Two sprung arms carry the driven wheels of a 38 kg indoor robot. Design the piece that holds both arms' pivots on the base plate and keeps the wheels in line; 40 a year.

Datum: x from the robot's middle, y backward from the pivot axis, z up from the 5 mm base plate.

- Pivot axis at z = 18. Each 12 mm shaft runs in two flanged bushes, 14 mm outside and 9 mm long, whose flanges bear on faces at x = ±76 and ±136.
- An M8 shoulder screw stops each arm: axis at y = 30, z = 18, seat at x = ±139.5. It takes up to 1.2 kN.
- Arm plates start at x = ±141.
- Tilting moment at a pivot: 5.9 Nm standing, 32 Nm at worst.
- Keep clear: frame posts at x = ±100 to ±120, from y = 10 back; a battery well within x = ±93.5, from y = 12 back; caster brackets, whose edge runs from (±134, −21) to (±112, −30).

Wheel alignment depends on both pivots sharing one axis, so I make one piece of 6061, 30 mm high, milled from flat bar. Two separate blocks would have to be aligned at every assembly.

Each side has a 60 mm barrel with a single 14 mm bore for both bushes, so these line up with each other. The barrel's back is 9 mm behind the axis, 1 mm short of the post. Its front corner is bevelled and clears the caster bracket by about 6 mm.

A 15 mm thick leg reaches back outside the post and takes the stop screw's M8 thread. An 8 mm rib joins the barrels. It runs 17 to 25 mm ahead of the axis, away from the battery well. If it took the whole 32 Nm, it would see 32,000 / 1,200 = 27 MPa.

Four M6 threads, 18 mm deep, take screws from below. One lies beside each bore and one near each leg's end, behind the stop.

CAD program (build123d, mm):

```python
"""Pivot block. Each barrel holds both bushes of a pivot in one bore, and each leg a stop screw. Being one piece, it keeps both wheels in line."""

from build123d import *

PITCH = {2.5: 0.45, 3: 0.5, 4: 0.7, 5: 0.8, 6: 1, 8: 1.25, 10: 1.5}
BASE_LOW, BASE_T = 40, 5
BASE_TOP = BASE_LOW + BASE_T
WHEEL_D = 160
AXLE_Z = WHEEL_D / 2
MOTOR_X = 141
PIVOT_DROP = 17
STOP_ARM = 30
PIVOT_Z = AXLE_Z - PIVOT_DROP
BUSH_D = 14
PIVOT_BLOCK_H, PIVOT_CORNER_R, RIB_FRONT, RIB_BACK = 30, 6.5, -25, -17
BARREL_IN, BARREL_OUT, BARREL_BACK, BARREL_BEVEL = 76, 136, 9, (28, 12)  # its back clears a post, and its bevel a caster's bridge
LEG_X, LEG_T, LEG_START, LEG_END = MOTOR_X - 1.5, 15, 14, 54
PIVOT_BLOCK_SCREWS, PIVOT_BLOCK_THREAD = [(way * x, y) for way in (1, -1) for x, y in ((95, -16), (LEG_X - LEG_T / 2, 45))], 18


def flanks(x, y, z):
    """Planes on the left and the right that look outward, both at the same y."""
    return [Plane((way * x, y, z), x_dir=(0, way, 0), z_dir=(way, 0, 0)) for way in (1, -1)]


def bore(plane, spots, d, depth):
    """Cylinders that reach from a plane to the depth behind it: holes, or pegs."""
    return [plane * Pos(*spot, -depth) * Rot(0, 0, 90) * Solid.make_cylinder(d / 2, depth) for spot in spots]


def drilled(body, holes):
    """A body less its holes, each (plane, spots, diameter, depth)."""
    with BuildPart() as piece:
        add(body)
        for group in holes:
            add(bore(*group), mode=Mode.SUBTRACT)
    return piece.part


def level(z):
    return Plane.XY.offset(z)


PIVOT_REAMS = [(plane, [(0, 0)], BUSH_D, BARREL_OUT - BARREL_IN) for plane in flanks(BARREL_OUT, 0, PIVOT_Z - BASE_TOP)]
PIVOT_TAPS = [(plane, [(0, 0)], 8, LEG_T) for plane in flanks(LEG_X, STOP_ARM, PIVOT_Z - BASE_TOP)]


def pivot_block_outline():
    """A barrel on each side, with a leg that reaches back beside the post, and a rib between the barrels."""
    inside = [(BARREL_OUT, LEG_START), (LEG_X - LEG_T, BARREL_BACK), (BARREL_IN, RIB_BACK)]
    with BuildSketch() as shape:
        Polygon((0, RIB_FRONT), (BARREL_OUT - BARREL_BEVEL[0], RIB_FRONT), (BARREL_OUT, RIB_FRONT + BARREL_BEVEL[1]), inside[0], (LEG_X, LEG_START + LEG_X - BARREL_OUT),
                (LEG_X, LEG_END), (LEG_X - LEG_T, LEG_END), inside[1], (BARREL_IN, BARREL_BACK), inside[2], (0, RIB_BACK), align=None)
        fillet([shape.vertices().sort_by_distance(corner)[0] for corner in inside], PIVOT_CORNER_R)
        mirror(about=Plane.YZ)
    return shape.sketch


with BuildPart() as block:
    extrude(pivot_block_outline(), amount=PIVOT_BLOCK_H)
    add(bore(level(PIVOT_BLOCK_THREAD), PIVOT_BLOCK_SCREWS, 6, PIVOT_BLOCK_THREAD), mode=Mode.SUBTRACT)
    add(bore(level(PIVOT_BLOCK_H), PIVOT_BLOCK_SCREWS, 6 - PITCH[6], PIVOT_BLOCK_H), mode=Mode.SUBTRACT)

result = drilled(block.part, PIVOT_REAMS + PIVOT_TAPS)
```
